- Adds two rubbing faces to a hinge that holds a folding screen at any angle. It must stand still while its neighbours turn.
- Datum: hinge axis.
- Shaft through the middle: 6.85 mm across, turning.
- Bronze washers, 12.5 mm across, rub on both faces under 1080 N, with grease.
- A spring pin, fixed in the hinge's post, keeps the plate from turning. Its centre is 8.8 mm from the axis; it is 3.4 mm across when free and is to be held tight at 3.0.
- Space along the axis between the two washers: 1 mm.
- Torque on this piece: a third of the hinge's 3.2 N m, about 1.07 N m.
- Needed: 8,000 a year.

The plate is a ring with an eye. The ring, 12.4 mm across with a bore of 7.1 mm, matches the washers' rubbing face and clears the turning shaft by 0.125 mm all round.

The eye has a radius of 3 mm round the pin, with a 3.0 mm hole that squeezes it. A loose hole would let the screen rock before the friction takes hold. The pin carries 1.07 N m / 8.8 mm = 122 N, which on 3 x 1 mm of bearing is 41 MPa. Fillets of 1 mm join eye and ring, where a sharp notch would sit in the load path.

Spring steel 1 mm thick gives a hard partner for the bronze. At 8,000 a year a blanking die cuts the outline and both holes from strip. Tumbling takes off the burr, which would otherwise score the washers, and the plate is then blackened.

CAD program (CadQuery, mm):

```python
"""Friction plate."""

import cadquery as cq

RING_R = 6.2
SHAFT_D = 7
FRICTION_T = 1
PIN_D = 3
PIN_R = 8.8
PIN_ANGLE = -15
EYE_R = 3

eye = (
    cq.Workplane("XY")
    .center(PIN_R / 2, 0)
    .slot2D(PIN_R + 2 * EYE_R, 2 * EYE_R)
    .extrude(FRICTION_T)
)

plate = (
    cq.Workplane("XY")
    .circle(RING_R)
    .extrude(FRICTION_T)
    .union(eye)
    .edges("|Z")
    .edges("<X")
    .fillet(1)
    .faces(">Z")
    .workplane(origin=(0, 0, 0))
    .hole(SHAFT_D + 0.1)
    .pushPoints([(PIN_R, 0)])
    .hole(PIN_D)
    .rotate((0, 0, 0), (0, 0, 1), PIN_ANGLE)
)

result = plate
```
